- Bearing on which the jaws of a small gripper pivot and slide. Eight in each robot, 40 a year.
- It sits on an M3 screw, between a flat metal face and a 7 mm washer, and the screw is tightened fully.
- Around it runs the jaw's cheek: stainless steel, 2 mm thick, with a round hole or a slot 4.8 mm wide.
- The cheek must stay free to move when the screw is tight.
- Load: up to 105 N across the bush. Movement is slow, one stroke in about 9 seconds.
- Water and grit reach it, and nobody will oil it in service.

The screw has to be tight and the jaw has to be loose. A bush slightly longer than the cheek is thick settles that: at 2.3 mm it carries the clamping force itself and leaves the 2 mm cheek 0.3 mm of side play.

The outside is 4.75 mm, which runs in the 4.8 mm hole or slot with 0.05 mm to spare. The bore is 3.1 mm, close on the M3 screw, so the jaws gain little slack there.

Stainless on stainless would gall without oil, so the bush is phosphor bronze. Its pressure is low: 105 N over 4.75 × 2 mm is 11 MPa. It is turned, drilled and parted from bar in one go, with a 0.2 mm chamfer at one end to find its way into the cheek. One bush serves pivots and slots alike.

The part in CadQuery (millimetres):

```python
"""Jaw bush."""

import cadquery as cq

BUSH_D, BUSH_BORE, BUSH_L = 4.75, 3.1, 2.3

result = (
    cq.Workplane("XY")
    .circle(BUSH_D / 2)
    .extrude(BUSH_L)
    .faces("<Z")
    .chamfer(0.2)
    .cut(cq.Workplane("XY").circle(BUSH_BORE / 2).extrude(BUSH_L))
)
```
